- Gives the balancing machine metal to drill away at the rear end of a servo motor's rotor, which turns at up to 5,000 rpm.
- Fits the shaft's 16.05 mm seat, from the rear, and lies against the end of the magnet stack (z = 0).
- Four pegs on the stack, 1.2 across at radius 10.2, stand 0.25 mm proud.
- The magnets lie between radius 12.3 and 15.3 mm and end at z = 0. Their field must not be short-circuited.
- Fixed parts of the stator begin at radius 16 mm; the rear bearing begins at z = 5 mm.
- 50,000 a year, in a closed motor at about 100 °C.

The ring must be heavy, easy to drill and non-magnetic. Steel would lead the magnets' flux across their ends, and aluminium would give less than a third of the correction for each hole. Free-cutting brass C360 does all three jobs, and a plain ring is quickly turned from thick tube.

It is 28 mm across and 3 mm thick. That leaves 2 mm to the stator all round and 2 mm to the bearing. A hole 3 mm across and 2 mm deep removes 0.12 g, which at radius 12 mm corrects 1.4 g mm.

The 16 mm bore is a press fit with 0.05 mm of interference, so the ring needs no other fastening. A recess 22.4 mm across and 0.3 mm deep clears the four pegs, and the outer part of the face lies flat on the stack. The chamfer is on that side too, since it meets the shaft first.

The model, in OpenSCAD:

```openscad
// Balance ring.

$fn = 96;

LEAD_IN = 0.4;
BALANCE_D = 28;
BALANCE_T = 3;
BALANCE_RECESS_D = 22.4;
BALANCE_RECESS = 0.3;
SEAT_D = 16;

// The contour of a bored seat, from its chamfered mouth to its floor.
function seat(diameter, mouth, floor) =
    let (way = LEAD_IN * sign(floor - mouth))
    [[diameter / 2 + LEAD_IN, mouth], [diameter / 2, mouth + way], [diameter / 2, floor]];

// From the face that lies on the stack, where a recess clears the interlocks.
function balance_bore(bore) = [
    [BALANCE_RECESS_D / 2, 0],
    [BALANCE_RECESS_D / 2, BALANCE_RECESS],
    each seat(bore, BALANCE_RECESS, BALANCE_T)
];

bore = SEAT_D;

rotate_extrude()
    polygon([
        each balance_bore(bore),
        [BALANCE_D / 2, BALANCE_T],
        [BALANCE_D / 2, 0]
    ]);
```
